An encoder rides on a motor's shaft end. Something must stop its body from turning, yet let it follow the shaft lengthwise. z = 0 is the large end of the shaft's taper, z rearward.

- Encoder: four pads, 6 mm across, faces at z = 0.3, on a 30 circle at 70, 110, 250 and 290°, with M2.5 threads. Its body is 46 across.
- Motor: two bosses at 0 and 180°, radius 31.5, tops at z = 5, M3 screws. They begin 28.4 from the axis; the cavity's wall stands at 37.5.
- The encoder's hub, 17 across, turns close by, from z = 0.8 on.
- Follow 0.3 mm of shaft movement with less than 10 N.
- Stiff about the shaft: at least 300 N m/rad.
- The encoder's angle must be adjustable by 5° either way, then clamped.
- 8,000 a year.

A flat strip is soft across its face and stiff in its plane, which is the pair of properties asked for. So the part is stamped from 0.3 spring strip, 301 stainless, and its legs are formed in the same run.

A ring, 20 inside and 38 outside, clears the turning hub and lies only on the four pads. These sit across from the legs, so the ring between pad and leg can bend too. Two legs, 14 wide, run out to radius 25, 2 mm clear of the encoder. They rise to z = 5 and turn outward into feet that end at 35.5, inside the wall.

Along the shaft this gives an estimated 22 N/mm, so 0.3 mm costs about 7 N. About the shaft the wide legs work edgewise, for an estimated 600 N m/rad. Both are to be tested.

The feet have slots 3.6 wide across the leg, with 6 between their end centres. At radius 31.5 that is 5.4° either way.

The part in CadQuery (millimetres):

```python
"""Tether. A ring that stands clear of the encoder, two springy legs, and feet with slots for setting the commutation angle.
It gives 22 N/mm along the shaft either way (7 N for 0.3 mm of growth and taper seating), and holds 600 N m/rad about it."""

import math
import cadquery as cq

CLEARANCE_HOLE = {2.5: 2.9, 3: 3.4, 4: 4.5}
BODY_END = 114
BOSS_TOP = 15
BOSS_R = 31.5
TAPER_AT = 124
TETHER_AT, TETHER_T, TETHER_R = TAPER_AT, 0.3, 1.8
TETHER_D, TETHER_BORE, TETHER_LEG, TETHER_W, TETHER_REACH = 38, 20, 25, 14, 35.5
TETHER_SLOT, TETHER_SLOT_W = 6, 3.6
TETHER_RISE = BODY_END + BOSS_TOP - TETHER_AT
ENCODER_SCREW_CIRCLE = 30
ENCODER_PAD_ANGLES = (70, 110, 250, 290)


def polar(radius, angle):
    return radius * math.cos(math.radians(angle)), radius * math.sin(math.radians(angle))


ENCODER_SCREWS = [polar(ENCODER_SCREW_CIRCLE / 2, angle) for angle in ENCODER_PAD_ANGLES]

t, r = TETHER_T, TETHER_R
leg = (
    cq.Workplane("XZ")
    .moveTo(TETHER_BORE / 2 + 1, 0)
    .lineTo(TETHER_LEG - r, 0)
    .tangentArcPoint((TETHER_LEG + t, r + t), relative=False)
    .lineTo(TETHER_LEG + t, TETHER_RISE - r)
    .tangentArcPoint((TETHER_LEG + t + r, TETHER_RISE), relative=False)
    .lineTo(TETHER_REACH, TETHER_RISE)
    .lineTo(TETHER_REACH, TETHER_RISE + t)
    .lineTo(TETHER_LEG + t + r, TETHER_RISE + t)
    .tangentArcPoint((TETHER_LEG, TETHER_RISE - r), relative=False)
    .lineTo(TETHER_LEG, r + t)
    .tangentArcPoint((TETHER_LEG - r, t), relative=False)
    .lineTo(TETHER_BORE / 2 + 1, t)
    .close()
    .extrude(TETHER_W / 2, both=True)
    .edges("|Z").edges(">X").fillet(1)
)
slots = (
    cq.Workplane("XY", origin=(0, 0, TETHER_RISE))
    .pushPoints([(BOSS_R, 0), (-BOSS_R, 0)])
    .slot2D(TETHER_SLOT + TETHER_SLOT_W, TETHER_SLOT_W, 90)
    .extrude(t)
)
screw_holes = cq.Workplane("XY").pushPoints(ENCODER_SCREWS).circle(CLEARANCE_HOLE[2.5] / 2).extrude(t)

tether = (
    cq.Workplane("XY")
    .circle(TETHER_D / 2)
    .circle(TETHER_BORE / 2)
    .extrude(t)
    .union(leg)
    .union(leg.mirror("YZ"))
    .cut(slots)
    .cut(screw_holes)
)

result = tether
```
